On a vertical M8 × 1.25 spindle, this nut travels at 3 mm/s to raise and lower a robot mower's cutting deck. From the spindle's axis, two 5 mm steel pins, each 30 mm long, must stick out sideways to 38.5 mm: the deck arm's rails rest on them between 27.5 and 31.5 mm, and slots in the frame, from about 33 mm out, guide their ends and stop the nut turning. The arm leaves a window 55 mm wide and 40 mm long around the nut; the load is 250 N in normal use and 400 N if the deck jams, in wet grass dust without care, and 10,000 a year are needed.

Acetal runs on a steel thread without regular greasing and doesn't rust, so the nut is moulded in it and its thread tapped.

The thread is 16 mm long, nearly 13 turns. At 400 N its flanks bear about 2 MPa, which is low for acetal.

A round cross bar, 11.6 mm thick and 52 mm long, carries the pins close to the load. It leaves 1.5 mm to each rail, so only 3.5 mm of pin stands free between the bar's end and the middle of the rail. The pin holes are 4.9 mm wide, for a press fit, and have 3.3 mm of wall around them. They end 2 mm short of the thread, so a pin can't reach the spindle. The upright body is about 14 mm in diameter, and tapers 1° both ways from the middle for the mould.

The model, in CadQuery:

```python
"""Lift nut. Its two pins carry the upper arm, and run in the tail frame's slots."""

from math import radians, tan
import cadquery as cq

PLASTIC_GRIP = 0.1


def slope(angle):
    return tan(radians(angle))


NUT_H = 16
NUT_X = 26
NUT_PIN = (5, 30)
NUT_HOLE_X = 6

tip = 13.8 / 2
wide = tip + NUT_H / 2 * slope(1)

body = (
    cq.Workplane("XZ")
    .polyline([(0, -NUT_H / 2), (tip, -NUT_H / 2), (wide, 0), (tip, NUT_H / 2), (0, NUT_H / 2)])
    .close()
    .revolve(360, (0, 0, 0), (0, 1, 0))
)
pins = cq.Workplane("YZ").circle(11.6 / 2).extrude(NUT_X, both=True)

nut = body.union(pins)
for end in (">X", "<X"):
    nut = (
        nut.faces(end)
        .workplane(origin=(0, 0, 0))
        .hole(NUT_PIN[0] - PLASTIC_GRIP, NUT_X - NUT_HOLE_X)
    )
nut = nut.faces(">Z").workplane(origin=(0, 0, 0)).hole(8)

result = nut
```
